- Covers a ring of twelve countersunk screws where two links of a robot arm join, and keeps dust and splashes out of the screw holes.
- Seat: a cylinder of Ø139 mm, 15 mm wide, with the screw heads 0.4 mm under its surface.
- On one side the seat ends at a shoulder, Ø142 mm at the smallest and Ø150 mm at the largest. On the other side a Ø160 mm face may turn, 1 mm from the seat's edge.
- It must stay put without glue while the arm moves, and come off with simple hand tools when the screws have to be reached.
- It may stand up to 1.5 mm over the shoulder.
- Indoor air, cleaning water, no oil.
- Three per robot, 900 a year.

Nothing but its own tension may hold the cover, so it is a closed rubber ring, smaller than its seat. Its bore is Ø134 mm and its outside Ø138.4 mm before it is fitted. On Ø139 that stretches it by 3.7 %, which a blunt hook still lifts. A bore of 137.6 mm would stretch it by 1 %, too little to stay put. Of these 1.4 mm the tolerance of an extruded sleeve this wide can take about 1 mm, and a joint 40 K warmer about 0.8 mm more, since EPDM grows faster than aluminium; rubber also keeps part of its stretch for good. Such a band could come loose and wander against the turning face. Of the 5 mm that this one is stretched, tolerance and warmth leave about 3.2 mm, over 2 %, from which the rubber's set can take its part.

EPDM withstands water and ageing, and no oil reaches it here. The section is a plain rectangle, so the band is simply cut off an extruded sleeve and needs no mould of its own.

It is 15 mm wide, the full seat, and butts against the shoulder. The wall is 2.2 mm. Once fitted, the band stands about 0.7 mm over the Ø142 shoulder, inside the 1.5 mm allowed. On the other side it stays 1 mm clear of the turning face.

CAD program (FreeCAD, mm):

```python
"""Medium band."""

import FreeCAD as App
import Part
from FreeCAD import Vector

GAP = 1                                 # between a housing's nose and the link that it turns

spigot = 16
stub_d = 142
BAND_T, BAND_STRETCH, BAND_WALL = 1.5, 5, 2.2       # depth of the band's seat; the unstretched bore is this much under the seat; the band's wall

bore = stub_d - 2 * BAND_T - BAND_STRETCH         # the band is drawn unstretched

base = Vector(0, 0, GAP)
height = spigot - 1
rubber = Part.makeCylinder(bore / 2 + BAND_WALL, height, base).cut(Part.makeCylinder(bore / 2, height, base))

result = rubber
Part.show(result)
```
